Design the blade for the anticlockwise rotors (seen from above) of a four-rotor crop sprayer.

- Two blades to a rotor. Each swings on an upright pin 28.5 mm from the rotor's axis, and must fold at least 90 degrees either way.
- The tip stays within 380 mm of the rotor's axis.
- On the pin runs a bronze bush, 10 mm outside and 12 mm long, with a washer 1 mm thick and 18 mm across on each side of the blade. The hub's plates are 12.4 mm apart.
- Two 6 mm posts stand in the hub, 16.5 mm inward of the pin and 5.5 mm to either side.
- A rotor lifts 69 N in hover, at about 3,000 rpm. The hub allows for 144 N; top speed is 3,800 rpm.
- Spray, grit and sun. 2,000 a year.

At 2,000 a year a mould pays, and glass-filled nylon takes knocks and chemicals. The blade is gated at the root, so the fibres tend to lie along the pull. It parts along its mean surface.

The tip is 375 mm from the axis. Seen from above, the blade is about 66 mm wide at most and 26.5 mm at the tip; the blade angle falls from about 19 to 7 degrees. Thickness tapers to 2.2 mm, which keeps the pull down.

I estimate that pull at 1.85 kN at top speed. The eye is 10 mm thick, so with two washers it fills 12 mm of the 12.4 mm gap. Across the bush's hole about 100 mm² remains, or 19 MPa on average. The neck, 22 x 5.9 mm, sees 14 MPa on average from the pull. The pull acts about 1.3 mm below the neck's middle, so it also bends the neck: about 19 MPa more at the underside, if the blade is taken as rigid. Lift bends it the same way, which a spin test must settle.

The 22 mm root lets the blade fold 108 degrees before it meets a post. The hole is moulded small and reamed to 10 mm.

The part in build123d (millimetres):

```python
"""Blade CCW. The origin is on the pin's axis, 28.5 mm from the rotor's, at mid-height of the eye; x runs to the tip, y to the leading edge, z up."""

import math
from collections import namedtuple
from functools import cache
from build123d import *

UP, DOWN = (0, 0, 1), (0, 0, -1)
FOOT = (Align.CENTER, Align.CENTER, Align.MIN)
SIDES = (1, -1)
BUSH_D = 10
ROOT_T = 10
NECK_T = 5.9
ROOT_W = 22
ROOT_L = 13
EYE_D = 17
BLADE_ROWS = [(ROOT_L, ROOT_W / 2, 0, -ROOT_W / 2, 0, NECK_T, NECK_T, 0), (21, 12.5, 0.3, -13, -1, 6, 4.6, 0.2), (32, 15, 1, -19, -4.5, 5.9, 2.4, 0.8),
              (44, 17.5, 1.7, -26, -9.5, 5.5, 1.2, 1.5), (56, 20, 2.2, -33, -14.5, 5.1, 1, 2.1), (68, 22.5, 2.5, -39, -18.5, 4.8, 1, 2.6),
              (80, 24.3, 2.5, -42, -20.5, 4.7, 1, 2.8), (94, 24.4, 2.5, -41.5, -19.5, 4.6, 1, 2.8), (116, 23.7, 2.5, -38.5, -16, 4.5, 1, 2.7),
              (152, 23, 2.5, -33, -11.5, 4.2, 1, 2.4), (212, 21.3, 2.5, -24.5, -6.3, 3.6, 1, 1.9), (272, 19.7, 2.5, -17, -3, 3, 1, 1.4),
              (346.5, 18, 2.5, -8.5, -0.6, 2.2, 1, 0.9)]


def tan(angle):
    return math.tan(math.radians(angle))


Hole = namedtuple("Hole", "at along d depth tap tap_depth ream countersink", defaults=(0, 0, 0, 0))


def reamed(at, along, d, depth):
    return Hole(at, along, d - 0.2, depth, ream=d)


def drill(holes):
    """Cuts drilled holes, with their points, into the part being built."""
    with BuildPart() as bits:
        for hole in holes:
            mouth, r = Plane(hole.at, z_dir=hole.along), (hole.ream or hole.d) / 2
            with Locations(mouth.offset(-0.2)):
                Cylinder(r, hole.depth + 0.2, align=FOOT)
                if hole.tap:
                    Cylinder(hole.tap / 2, hole.tap_depth + 0.2, align=FOOT)
            with Locations(mouth.offset(hole.depth)):
                Cone(r, 0, r / tan(59), align=FOOT)
            if hole.countersink:
                with Locations(mouth.offset(-0.2)):
                    Cone(hole.countersink / 2 + 0.2, r, hole.countersink / 2 + 0.2 - r, align=FOOT)
    add(bits.part, mode=Mode.SUBTRACT)


def boss(spots, z0, z1, d, draft=1, mode=Mode.ADD):
    """Drafted posts that are d across at z1 and widen toward z0."""
    with Locations(*[Plane((x, y, z0), z_dir=UP if z1 > z0 else DOWN) for x, y in spots]):
        Cone(d / 2 + abs(z1 - z0) * tan(draft), d / 2, abs(z1 - z0), align=FOOT, mode=mode)


def aerofoil(row, side):
    """Points from the leading to the trailing edge: on the back (1), the face (-1) or the mean line (0)."""
    x, y0, z0, y1, z1, thick, edge, camber = row
    half = lambda u: edge / 2 + (thick - edge) * 1.3 * math.sqrt(u) * (1 - u)
    return [(x, y0 + (y1 - y0) * u, z0 + (z1 - z0) * u + 4 * camber * u * (1 - u) + side * half(u)) for u in (0, 0.05, 0.18, 0.38, 0.6, 0.8, 1)]


def blade_stations(count=28):
    """Rows at even steps along the span."""
    first, last = BLADE_ROWS[0][0], BLADE_ROWS[-1][0]
    for k in range(count):
        x = first + (last - first) * k / (count - 1)
        a, b = next((a, b) for a, b in zip(BLADE_ROWS, BLADE_ROWS[1:]) if x <= b[0] + 1e-6)
        yield [u + (v - u) * (x - a[0]) / (b[0] - a[0]) for u, v in zip(a, b)]


@cache
def blade_moulding(hand):
    sections = []
    for row in blade_stations():
        back, face = ([(x, hand * y, z) for x, y, z in aerofoil(row, side)] for side in SIDES)
        with BuildLine() as section:
            Spline(*back)
            Line(back[-1], face[-1])
            Spline(*reversed(face))
            Line(face[0], back[0])
        sections.append(Face(section.wire()))
    with BuildPart() as blade:
        loft(sections)
        with BuildSketch():
            Circle(ROOT_W / 2)
            Rectangle(ROOT_L, ROOT_W, align=(Align.MIN, Align.CENTER))
        extrude(amount=NECK_T / 2, both=True)
        for side in SIDES:  # the eye is thickened round its bush
            boss([(0, 0)], 0, side * ROOT_T / 2, EYE_D)
        Cylinder(BUSH_D / 2 - 0.1, ROOT_T, mode=Mode.SUBTRACT)
    return blade.part


BLADE_HOLES = [reamed((0, 0, ROOT_T / 2), DOWN, BUSH_D, ROOT_T + 2)]
blank = blade_moulding(1)
holes = BLADE_HOLES

with BuildPart() as piece:
    add(blank)
    drill(holes)

result = piece.part
```
